This gear sits on a servo motor that turns the load on a robot's wrist. It drives a wheel of 37 teeth, module 2 and 15 mm wide, 70 mm away on a parallel axis. Measured from the motor's mounting face, that wheel's teeth run from 28 to 43 mm. A second wheel, 92 mm in diameter, turns on the same axis between 49 and 65 mm and must not be touched. The motor's shaft is 19 mm in diameter, from 8 to 58 mm, with a 6 × 6 × 32 key and an M6 thread in its end. The gear enters on the motor's shaft, through a 76 mm hole. Peak torque is 26 N m at up to 3,218 rpm, greased. 300 a year.

Two wheels share the far axis, and only one may mesh. The 33 teeth, 70 mm over their tips, therefore stop at 44 mm, and a slim 34 mm hub carries on past the second wheel with 7 mm to spare. Teeth along the whole length would run into it.

The hub has a use at both ends. Towards the motor it bears on the shaft's shoulder at 8 mm. At the tip it ends at 58.5 mm, half a millimetre beyond the shaft, so a washer and M6 screw clamp the gear itself. The bore is 19 mm throughout, and the key bears about 42 MPa at 26 N m.

The teeth are 16 mm wide against the wheel's 15, and pass the 76 mm hole with 3 mm all round. Their flanks see about 820 MPa with a load factor of 2, so the steel is 16MnCr5: turned, broached, hobbed, case-hardened and ground in the bore.

The model, in FreeCAD:

```python
"""Tool pinion. The motor's mounting face is z = 0 and its shaft points to -z, so 8 mm from that face is z = -8."""

import FreeCAD as App
import Part
from FreeCAD import Vector
from math import acos, cos, degrees, pi, radians, sin, sqrt, tan

LEAD_IN = 0.6
ROOT_RADIUS = 0.8
BACKLASH = 0.1
SHAFT = 19
SHAFT_LENGTH = 58
SHAFT_SHOULDER = 8
KEY_W, KEY_IN_HUB = 6, 2.8  # DIN 6885
MODULE, TEETH = 2, 33
GEAR_Z0, GEAR_Z1 = -44, -28
HUB = 34
PINION_END = -SHAFT_LENGTH - 0.5
AXIS = Vector(0, 0, 1)


def polar(r, angle):
    return Vector(r * cos(radians(angle)), r * sin(radians(angle)), 0)


def pinion_profile():
    """The profile of the turned piece, with its edges chamfered, and a radius at the root of its shoulders."""
    hub, tip, bore = HUB / 2, MODULE * (TEETH + 2) / 2, SHAFT / 2
    end, top = PINION_END, -SHAFT_SHOULDER
    c, r = LEAD_IN, ROOT_RADIUS
    m = r * (1 - sqrt(0.5))  # from the sharp corner to the middle of the root arc, along x and z

    rim = Part.makePolygon([Vector(x, 0, z) for x, z in [
        (hub + r, GEAR_Z0), (tip - c, GEAR_Z0), (tip, GEAR_Z0 + c),
        (tip, GEAR_Z1 - c), (tip - c, GEAR_Z1), (hub + r, GEAR_Z1)]])
    upper_root = Part.Arc(Vector(hub + r, 0, GEAR_Z1), Vector(hub + m, 0, GEAR_Z1 + m), Vector(hub, 0, GEAR_Z1 + r)).toShape()
    hub_and_bore = Part.makePolygon([Vector(x, 0, z) for x, z in [
        (hub, GEAR_Z1 + r), (hub, top - c), (hub - c, top), (bore + c, top), (bore, top - c),
        (bore, end + c), (bore + c, end), (hub - c, end), (hub, end + c), (hub, GEAR_Z0 - r)]])
    lower_root = Part.Arc(Vector(hub, 0, GEAR_Z0 - r), Vector(hub + m, 0, GEAR_Z0 - m), Vector(hub + r, 0, GEAR_Z0)).toShape()
    return Part.Face(Part.Wire(rim.Edges + [upper_root] + hub_and_bore.Edges + [lower_root]))


def tooth_gap(module, teeth, backlash):
    """The space between two involute teeth of 20 degrees, about the X axis."""
    def involute(angle):
        return tan(angle) - angle

    pitch = module * teeth / 2
    base, root, tip = pitch * cos(radians(20)), pitch - 1.25 * module, pitch + 1.15 * module
    start = max(base, root)

    def half(r):
        return degrees(pi / 2 / teeth + backlash / 2 / pitch - involute(radians(20)) + involute(acos(base / r)))

    flank = [polar(r, half(r)) for r in (start, pitch, tip)]
    other = [Vector(p.x, -p.y, 0) for p in flank]
    foot = polar(root, half(start))
    floor = Part.makePolygon([other[0], Vector(foot.x, -foot.y, 0), foot, flank[0]])
    return Part.Wire([Part.Arc(*flank).toShape(),
                      Part.LineSegment(flank[-1], other[-1]).toShape(),
                      Part.Arc(*other[::-1]).toShape()] + floor.Edges)


# turned by half a tooth, so that the seam of the revolved faces falls in a tooth gap and in the keyway
wheel = pinion_profile().revolve(Vector(0, 0, 0), AXIS, 360)
wheel = wheel.rotated(Vector(0, 0, 0), AXIS, 180 / TEETH)

gap = Part.Face(tooth_gap(MODULE, TEETH, BACKLASH)).extrude(Vector(0, 0, GEAR_Z1 - GEAR_Z0))
gap.translate(Vector(0, 0, GEAR_Z0))
wheel = wheel.cut([gap.rotated(Vector(0, 0, 0), AXIS, 360 * (k + 0.5) / TEETH) for k in range(TEETH)])

keyway = Part.makeBox(SHAFT / 2 + KEY_IN_HUB, KEY_W, -SHAFT_SHOULDER - PINION_END, Vector(0, -KEY_W / 2, PINION_END))
wheel = wheel.cut(keyway)

result = wheel
Part.show(result)
```
